Design the body of a hand-operated butterfly valve for the inlet of a laboratory vacuum pump, with a KF16 flange at each end (rim 30 mm, recess 17.2 mm, back at 15°, tube at most 20 mm) and room behind each for a clamping ring. Measured from the point where bore and stem axis cross, the disc has a rubber rim 14.8 mm across, 2.4 to 4.25 mm above the stem axis. The stem has a 3 mm pivot ending 12.5 mm out on one side; on the other, past a 4.9 mm shank, come a 10 mm journal from 11.5 mm, with an O-ring at 14.5 mm that stands 10.6 mm across before it is fitted, and a 15.8 mm collar from 17.4 to 18.5 mm, kept in by washers under two M3 screws at radius 10 mm, opposed at 45° to the bore, which also stop the 33 mm lever hub after a quarter turn. It sees solvent vapour and full vacuum; 3,000 a year.

Vapour and bare sealing faces point to stainless 304, and nearly every surface is round, so the body is turned from bar and then milled and reamed for the stem.

The bore is 17.2 mm wide below and narrows through a cone to 13 mm just above the stem. The disc's rim swings up into this cone, which squeezes the rubber by about a fifth. A straight bore tight on the rim would jam it as it swings.

The middle is 50 mm across. That leaves metal for a blind 3 mm pivot hole, so the far wall has no leak path. On the near side a flat at 18.5 mm clears the hub. Behind it lie a 1.1 mm recess for the collar, a reamed 10 mm bore for journal and O-ring, and the two M3 threads. A sharp mouth on the 10 mm bore could shave the O-ring as the stem goes in, since the ring stands 0.3 mm proud all round. So this mouth has a smooth lead-in at 20° to the stem axis, 10.8 mm wide at the recess's floor and 1.1 mm deep. It ends 16.3 mm out, clear of the fitted ring at 14.5 mm.

The body is 60 mm long. Its 20 mm necks leave about 7 mm between each flange and the thick middle for the clamps.

CAD program (build123d, mm):

```python
"""Valve body."""


from math import cos, radians, sin, tan
from build123d import *

FAR = (0, 1, 0)


class Bore:
    def __init__(self, at, way, d, depth, kind="drill"):  # kind: drill, flat, ream, tap or sink
        self.at, self.way, self.d, self.depth, self.kind = at, way, d, depth, kind


PITCH = {2.5: 0.45, 3: 0.5, 4: 0.7, 5: 0.8, 6: 1, 8: 1, 12: 1.5, 14: 1.5}


def polar(r, angle):
    return r * cos(radians(angle)), r * sin(radians(angle))


def slope(length, angle):
    return length * tan(radians(angle))


KF_R = 15
KF_RECESS_R = 8.6
KF_RECESS_DEEP = 2.5
KF_RIM = 3
KF_TUBE_R = 10
KF_ROOT = KF_RIM + slope(KF_R - KF_TUBE_R, 15)
VALVE_HALF = 30
VALVE_R = 25
VALVE_BODY = 18.5
VALVE_FLAT = 18.5
VALVE_LINES = (-11.25, -3.75, 3.75, 11.25)
VALVE_LINE = (0.9, 0.3)
STEM_D = 10
PIVOT_D = 3
PIVOT_END = 12.5
COLLAR_D = 16
COLLAR_T = 1.1
LEAD_D = 10.8  # wider than the O-ring, which stands 10.6 mm across
LEAD_ANGLE = 20
STOP_R = 10
STOP_ANGLES = (135, 315)
STOPS = [polar(STOP_R, a) for a in STOP_ANGLES]
VALVE_OUT = [(KF_R, VALVE_HALF), (KF_R, VALVE_HALF - KF_RIM), (KF_TUBE_R, VALVE_HALF - KF_ROOT), (KF_TUBE_R, VALVE_BODY), (VALVE_R, VALVE_BODY, 5)]
VALVE_IN = [(KF_RECESS_R, -VALVE_HALF), (KF_RECESS_R, 0.4), (6.5, 4.9), (6.5, VALVE_HALF - KF_RECESS_DEEP), (KF_RECESS_R, VALVE_HALF - KF_RECESS_DEEP), (KF_RECESS_R, VALVE_HALF)]
VALVE_HOLES = [Bore((0, -VALVE_FLAT, 0), FAR, STEM_D, 7.3, "ream"), Bore((0, -VALVE_FLAT, 0), FAR, 5, 13), Bore((0, -VALVE_FLAT, 0), FAR, COLLAR_D, COLLAR_T, "flat"),
               Bore((0, 8, 0), FAR, PIVOT_D, PIVOT_END - 7.5, "ream"), *[Bore((x, -VALVE_FLAT, z), FAR, 3, 6.5, "tap") for x, z in STOPS]]


def facing(at, way):
    return Plane(at, z_dir=way).location


def turned(points):
    """A solid of revolution about z."""
    with BuildPart() as solid:
        with BuildSketch(Plane.XZ) as outline:
            Polygon(*[p[:2] for p in points], align=None)
            for r, z, corner in (p for p in points if len(p) == 3):
                fillet(outline.vertices().sort_by_distance((r, z, 0))[0], corner)
        revolve(axis=Axis.Z)
    return solid.part


def tube(outer, inner, length):
    return turned([(inner / 2, 0), (outer / 2, 0), (outer / 2, length), (inner / 2, length)])


def pilot(hole):
    """Diameter and depth of the drill that makes a hole, or goes before its tap or reamer."""
    if hole.kind == "tap":
        return hole.d - PITCH[hole.d], hole.depth + 2 * PITCH[hole.d]
    return (round(hole.d - 0.2, 1), hole.depth + 1) if hole.kind == "ream" else (hole.d, hole.depth)


def drill(holes):
    for hole in holes:
        d, depth = pilot(hole)
        outline = [(0, 0), (hole.d / 2, 0), (hole.d / 2, hole.depth), (d / 2, hole.depth), (d / 2, depth), (0, depth + slope(d / 2, 20) * (hole.kind != "flat"))]
        outline = [(0, 0), (hole.d / 2, 0), (0, hole.depth)] if hole.kind == "sink" else list(dict.fromkeys(outline))
        add(facing(hole.at, hole.way) * turned(outline), mode=Mode.SUBTRACT)


with BuildPart() as body:
    add(turned(VALVE_OUT + [(r, -z, *corner) for r, z, *corner in VALVE_OUT[::-1]] + VALVE_IN))
    with Locations(*[(0, 0, z - VALVE_LINE[0] / 2) for z in VALVE_LINES]):
        add(tube(2 * VALVE_R + 1, 2 * (VALVE_R - VALVE_LINE[1]), VALVE_LINE[0]), mode=Mode.SUBTRACT)
    split(bisect_by=Plane.XZ.offset(VALVE_FLAT), keep=Keep.BOTTOM)
    drill(VALVE_HOLES)
    lead = turned([(0, 0), (LEAD_D / 2, 0), (LEAD_D / 2 - slope(2, LEAD_ANGLE), 2), (0, 2)])
    add(facing((0, COLLAR_T - VALVE_FLAT, 0), FAR) * lead, mode=Mode.SUBTRACT)  # smooth lead-in, so that the bore's mouth doesn't cut the O-ring

result = body.part
```
